We need 6,000 drive wheels a year for a small robot car that runs on desks and paper. Each carries about 0.4 N and turns at 620° a second, and the car must reach 0.15 m/s. The frame reaches 13.7 mm below the axle and should clear the floor by at least 2 mm.

The wheel sits flat on the outer face of a two-armed servo horn. The horn has a round pilot in the middle, 6.2 mm across and 0.8 high. Its arms are 1.5 mm thick, with a 1.3 mm hole 13 mm out on each side. Screws of 1.2 x 4 mm come through those holes from the car's side. A pupil must reach the horn's centre screw, with a 3.8 mm head, from outside. You have 10 mm of width.

Floor clearance decides the radius: 13.7 + 2 = 15.7 mm at least. At 16.5 mm the frame clears by 2.8, and the speed is 10.8 rad/s x 16.5 mm = 0.18 m/s.

At 0.4 N a flat disc is enough, so the wheel is laser-cut from 3 mm acrylic. Bore and tread are cut in one run, which keeps them concentric. The 6.4 mm bore fits over the pilot and leaves the centre screw open to the driver.

The horn's screws reach 2.5 mm into the sheet. Their 0.95 mm pilot holes are drilled at 13 mm radius, each at the end of a spoke and under a tooth, where there is most material round them. Four cut-outs between 7 and 11.6 mm radius leave spokes 4 mm wide.

The rim has 24 teeth with rounded roots. Rolling from tooth to tooth lifts the axle by only 0.1 mm. Grip on a smooth desk has to be tested.

CAD program (CadQuery, mm):

```python
"""Wheel."""

import math

import cadquery as cq

SHEET = 3
WHEEL_R, WHEEL_TEETH = 16.5, 24
TOOTH_ROOT_R, TOOTH_APEX_R, TOOTH_FILLET = 14.3, 17, 0.5
CUTOUT_IN, CUTOUT_OUT, SPOKE_W, CUTOUT_CORNER = 7, 11.6, 4, 0.8
WHEEL_BORE = 6.4
WHEEL_SCREW_R = 13
WHEEL_PILOT = 0.95  # drilled for the 1.2 mm tapping screws


def polar(radius, degrees):
    angle = math.radians(degrees)
    return radius * math.cos(angle), radius * math.sin(angle)


disc = (
    cq.Workplane("XY")
    .polyline([polar(TOOTH_ROOT_R if k % 2 else TOOTH_APEX_R, k * 180 / WHEEL_TEETH) for k in range(2 * WHEEL_TEETH)])
    .close()
    .extrude(SHEET)
    .edges("|Z")
    .filter(lambda e: math.hypot(e.Center().x, e.Center().y) < WHEEL_R)
    .fillet(TOOTH_FILLET)
    .intersect(cq.Workplane("XY").circle(WHEEL_R).extrude(SHEET))
)

wheel = (
    disc.faces(">Z")
    .workplane(origin=(0, 0, 0))
    .hole(WHEEL_BORE)
    .polarArray(WHEEL_SCREW_R, 0, 360, 2)
    .hole(WHEEL_PILOT)
)

cutouts = (
    cq.Workplane("XY")
    .circle(CUTOUT_OUT)
    .circle(CUTOUT_IN)
    .extrude(SHEET)
    .cut(cq.Workplane("XY").rect(2 * WHEEL_R, SPOKE_W).extrude(SHEET))
    .cut(cq.Workplane("XY").rect(SPOKE_W, 2 * WHEEL_R).extrude(SHEET))
    .edges("|Z")
    .fillet(CUTOUT_CORNER)
)

result = wheel.cut(cutouts)
```
